This disc shuts a DN500 water valve against pressure from either side. Datum: the centre of its spherical edge, x along the pipe when shut, z up.

- Stem: 50 mm, along z at y = -3 mm; it turns the disc by 90°. Two 16 × 90 mm pins cross it at z = ±160 mm and must sit tight in the disc.
- Stem bearings: middles at z = ±262 mm. The body's bosses begin at ±242 mm.
- Sealing rim, a separate ring: 450.00 mm inside, from x = 37 to 60 mm, with twelve M4 threads on a 460 mm circle that open toward -x. No water may pass under it.
- Room: a sphere of 240 mm radius about the datum.

The 11 bar seat test pushes with 191 kN, either way. The stem can twist with 4,900 N m when someone forces the handwheel. Clean water, up to 50 °C; 400 a year.

Between its bearings the disc is a beam. At the seat test each bearing takes 95.5 kN, and each half's pressure acts about 100 mm from the middle, so the middle bends with 95.5 × (0.262 - 0.100) = 15.5 kN m.

A closed spine about 90 mm wide carries that from hub to hub. Six ribs, 18 mm thick, lead the load of the 20 mm plate into it. I estimate 110 MPa on the spine's crest at 10 bar, to be tested. Sand-cast ductile iron gives this shape, with a core for the spine. The core is 56 mm across and clears the stem, so only two seats, each about 120 mm long, are bored to size.

The pin holes enter from the back and end inside the metal, which leaves no leak to the front. At 15.98 mm they grip the pins.

The rim's seat measures 450.16 mm, a shrink of 0.16 mm, with an O-ring groove in its middle. Its screws come through a 5 mm shoulder behind it.

The part in build123d (millimetres):

```python
"""Disc. Origin: the centre of the rim's sphere; drawn shut. It is slung by a strap through its spine."""

from math import cos, radians, sin
from build123d import *

ECCENTRIC = 3  # pipe axis beside the stem
SEAT_X = 48
BALL_R, DISC_FRONT, DISC_BACK = 240, 60, 38  # the disc's edge is part of a sphere
RIM_FROM, RIM_BORE, RIM_SHRINK = 37, 450, 0.16  # the rim goes on at 80 C, over its greased O-ring, and screws hold it
RIM_STOP_X, RIM_STOP_R = 32, 235  # the shoulder behind the rim, flush with the foot of its ramp
HUB_R, HUB_FROM, HUB_TO, SPINE_ROOM_R = 45, 102, 223, 28  # a closed spine joins the hubs: 110 MPa on its crest at 10 bar
DISC_RIB, DISC_RIBS = 18, [(way * z, reach) for z, reach in ((40, 210), (118, 174), (170, 122)) for way in (1, -1)]  # across the disc's back, out to its rim: thickness, heights and reaches
PIN_Z = 160
PIN_D = 16
PIN_L = 90
STEM_D = 50
CLEARANCE = {3: 3.4, 4: 4.5, 5: 5.5, 6: 6.6, 8: 9, 10: 11, 12: 13.5, 14: 15.5, 20: 22}  # ISO 273
DRAFT = 1.5  # degrees, on cast walls
P7 = -0.02
CORD_GROOVE = {1.8: (1.4, 2.5), 2.65: (2.1, 3.6), 3.55: (2.8, 4.8)}  # ISO 3601-2: depth and width in a round, by the O-ring's cord
ACROSS = {"X": Plane.YZ, "Y": Plane.ZX, "Z": Plane.XY}  # places across an axis are (y, z), (z, x), (x, y)
THROUGH = {"X": Plane.XY, "Y": Plane.YZ, "Z": Plane.ZX}  # half sections are (along, radius)


def polar(r, angle):
    return r * cos(radians(angle)), r * sin(radians(angle))


def circle_of(r, count, start=0, centre=(0, 0)):
    return [(centre[0] + u, centre[1] + v) for u, v in (polar(r, start + 360 * k / count) for k in range(count))]


def seat(way, level, at=(0, 0), turn=0):
    """A place on the face that lies at level on an axis and looks that way."""
    return ACROSS[way[1]].location * Location((*at, level), (180 * (way[0] == "-"), 0, turn))


def seats(way, level, places, turn=0):
    return [seat(way, level, at, turn) for at in places]


RIM_SCREWS = circle_of(230, 12, 15)  # 10 bar push the rim off its shoulder with 15 kN
AT_STEM = Pos(0, -ECCENTRIC)
DISC_PIN_HOLES = PIN_D + P7, PIN_L + 0.5, AT_STEM * seats("-X", -HUB_R, circle_of(PIN_Z, 2, 90))
RIM_SINKS = 4, RIM_FROM - RIM_STOP_X, seats("-X", RIM_STOP_X, RIM_SCREWS)


def outline(points):
    """A closed sketch; a third number rounds that corner."""
    with BuildSketch() as sketch:
        Polygon(*[point[:2] for point in points], align=None)
        for u, v, r in (point for point in points if len(point) == 3):
            fillet(sketch.vertices().sort_by_distance((u, v, 0))[0], r)
    return sketch.sketch


def turned(points, axis="Z", at=(0, 0), mode=Mode.ADD):
    """Revolves a half section of (along, radius) points."""
    centre = ACROSS[axis].from_local_coords(at)
    revolve(Pos(centre) * (THROUGH[axis] * outline(points)), Axis(centre, ACROSS[axis].z_dir), mode=mode)


def slab(sketch, start, end, axis="Z", mode=Mode.ADD, taper=0):
    """Extrudes a sketch along an axis from one level to another."""
    extrude(ACROSS[axis].offset(start) * sketch, abs(end - start), dir=ACROSS[axis].z_dir * (1 if end > start else -1), taper=taper, mode=mode)


def discs(d, places=((0, 0),)):
    with BuildSketch() as sketch:
        with Locations(*places):
            Circle(d / 2)
    return sketch.sketch


def panel(w, h, r=0, places=((0, 0),), turn=0):
    with BuildSketch() as sketch:
        with Locations(*places):
            RectangleRounded(w, h, r, rotation=turn) if r else Rectangle(w, h, rotation=turn)
    return sketch.sketch


def creases(part, inside=True):
    """The sharp inside corners of a shape, or else its sharp outside edges."""
    sides = {}
    for face in part.faces():
        for edge in face.edges():
            sides.setdefault(edge, []).append((face.normal_at(edge @ 0.5), edge % 0.5))
    return ShapeList(edge for edge, ((a, way), *other) in sides.items() for b, _ in other if a.cross(b).dot(way) * (-1 if inside else 1) > 0.2)


def bore(d, start, end, axis="Z", places=((0, 0),)):
    slab(discs(d, places), start, end, axis, Mode.SUBTRACT)


def sink(points, places):
    """Takes a turned tool's shape out at each place."""
    with BuildPart() as tool:
        turned(points)
    add([place * tool.part for place in places], mode=Mode.SUBTRACT)


def pierce(d, depth, places):
    """Holes through a wall of that depth, or with a flat floor."""
    sink([(0, 0), (0, d / 2), (-depth, d / 2), (-depth, 0)], places)


def lead_in(d, size, places):
    sink([(0, 0), (0, d / 2 + size), (-size, d / 2), (-size, 0)], places)


def drill(d, depth, places):
    sink([(0, 0), (0, d / 2), (-depth, d / 2), (-depth - 0.3 * d, 0)], places)


def countersink(d, depth, places):
    """Clearance holes for ISO 10642 heads."""
    pierce(CLEARANCE[d], depth, places)
    lead_in(CLEARANCE[d], 1.12 * d - CLEARANCE[d] / 2, places)


def groove(inner, outer, start, end, axis="Z", at=(0, 0)):
    turned([(start, inner / 2), (end, inner / 2), (end, outer / 2), (start, outer / 2)], axis, at, Mode.SUBTRACT)


def ring_groove(d, level, cord, axis="Z"):
    depth, width = CORD_GROOVE[cord]
    groove(d - 2 * depth, d, level - width / 2, level + width / 2, axis)


def disc_casting():
    land, stem, root = (RIM_BORE + RIM_SHRINK) / 2, -ECCENTRIC, DISC_BACK + 4
    with BuildPart() as ribs:
        for z, reach in DISC_RIBS:
            with BuildPart():
                half = [(root, reach), (RIM_STOP_X - 11, reach - 2, 7), (0, HUB_R + 14, 20)]
                slab(outline([(x, stem + way * y, *r) for way in (1, -1) for x, y, *r in half[::way]]), -BALL_R, BALL_R)
                slab(panel(2 * BALL_R, DISC_RIB, places=[(stem, z)]), root, -HUB_R, "X", Mode.INTERSECT, DRAFT)
        fillet(creases(ribs, False).filter_by_position(Axis.X, -HUB_R, DISC_BACK), 5)
    with BuildPart() as back:
        slab(outline([(root, stem - HUB_R - 1), (-HUB_R, stem - HUB_R + 1, HUB_R - 1), (-HUB_R, stem + HUB_R - 1, HUB_R - 1), (root, stem + HUB_R + 1)]), -BALL_R, BALL_R)
        slab(panel(BALL_R, 2 * HUB_TO), root, -HUB_R - 1, "X", Mode.INTERSECT, DRAFT)
        fillet(creases(back, False).filter_by_position(Axis.X, -BALL_R, DISC_BACK), 6)
        add(ribs.part)
        fillet(creases(back), 5)
    with BuildPart() as disc:
        turned([(DISC_BACK, 0), (DISC_BACK, 196, 8), (RIM_STOP_X, 208, 8), (RIM_STOP_X, RIM_STOP_R), (SEAT_X, RIM_STOP_R), (SEAT_X, 0)], "X")
        add(back.part)
        fillet(creases(disc), 4)
        turned([(SEAT_X, 0), (SEAT_X, RIM_STOP_R), (DISC_FRONT, RIM_STOP_R), (DISC_FRONT, 219, 3), (DISC_FRONT + 4, 216, 3), (DISC_FRONT + 4, 202, 4), (DISC_FRONT - 2, 194, 6), (DISC_FRONT - 2, 0)], "X")
        turned([(RIM_FROM, BALL_R), (RIM_FROM, land), (DISC_FRONT - 2, land), (DISC_FRONT, land - 1), (DISC_FRONT, BALL_R)], "X", mode=Mode.SUBTRACT)  # the rim's seat
        turned([(-HUB_FROM, 0), (-HUB_FROM, SPINE_ROOM_R, 6), (HUB_FROM, SPINE_ROOM_R, 6), (HUB_FROM, 0)], at=(0, stem), mode=Mode.SUBTRACT)  # cored out between the stem's seats
    return disc.part


with BuildPart() as disc:
    add(disc_casting())
    ring_groove(RIM_BORE + RIM_SHRINK, SEAT_X, 3.55, "X")
    bore(STEM_D, -BALL_R, BALL_R, places=[(0, -ECCENTRIC)])
    drill(PIN_D - 0.5, PIN_L + 1, DISC_PIN_HOLES[2])
    pierce(*DISC_PIN_HOLES)
    countersink(*RIM_SINKS)

result = disc.part
```
